One shaft carries each joint of a camera gimbal, through the middle of its motor. Taking positions from its outer end: the first 1.5 mm stands free and centres the next part in a 4.1 mm hole, the aluminium bell is pressed on from 1.5 to 9.5 mm, and bearings of 4 mm bore sit at 9.5 to 13.5 and 23.5 to 27.5 mm. A 0.5 mm washer follows, then an E-clip for a 3.2 mm groove, 0.6 mm thick. At 30 mm lies the face of an arm that the shaft mustn't touch. A hard landing bends it with 1.6 N m at the first bearing. Supply 1,500 a year.

The bearings fix the diameter at 4 mm, where 1.6 N m gives 1600 / 6.28 = 255 MPa in bending. Annealed stainless of the common kinds yields at about that, so I use 420, hardened to about 50 HRC. The hard surface also survives having the bell and the bearings pushed along it.

It is grooved and chamfered on the lathe while soft, then hardened and ground to size, which removes any distortion from the seats. The groove starts at 28.0 mm, right behind the washer, and is 0.65 mm wide for the 0.6 mm clip. It lies outside the bearings, where there is hardly any bending, so its 3.2 mm core does no harm.

The length is 29.7 mm. That leaves 1.05 mm of steel behind the groove to back the clip, and 0.3 mm of air before the arm. Both ends have 0.3 mm chamfers for pressing.

The model, in OpenSCAD:

```openscad
// Shaft.

$fn = 96;

LEAD_IN = 0.3;                           // chamfer on seats and spigots
MOTOR_L = 28.5;
CLIP_ROOM = 2.5;
WASHER_T = 0.5;
CLIP_GROOVE_D = 3.2;
CLIP_GROOVE_W = 0.65;
SHAFT_D = 4;
SHAFT_L = 29.7;
SHAFT_PROUD = 1.5;                       // it stands out of the bell as the pilot for what the bell carries
GROOVE_AT = SHAFT_PROUD + MOTOR_L - CLIP_ROOM + WASHER_T;  // the clip's groove, from the shaft's outer end

eps = 0.01;

module shaft_blank() {
    cylinder(d1 = SHAFT_D - 2 * LEAD_IN, d2 = SHAFT_D, h = LEAD_IN);
    translate([0, 0, LEAD_IN])
        cylinder(d = SHAFT_D, h = SHAFT_L - 2 * LEAD_IN);
    translate([0, 0, SHAFT_L - LEAD_IN])
        cylinder(d1 = SHAFT_D, d2 = SHAFT_D - 2 * LEAD_IN, h = LEAD_IN);
}

module clip_groove() {
    translate([0, 0, GROOVE_AT])
        linear_extrude(CLIP_GROOVE_W)
            difference() {
                circle(d = SHAFT_D + 2 * eps);
                circle(d = CLIP_GROOVE_D);
            }
}

difference() {
    shaft_blank();
    clip_groove();
}
```
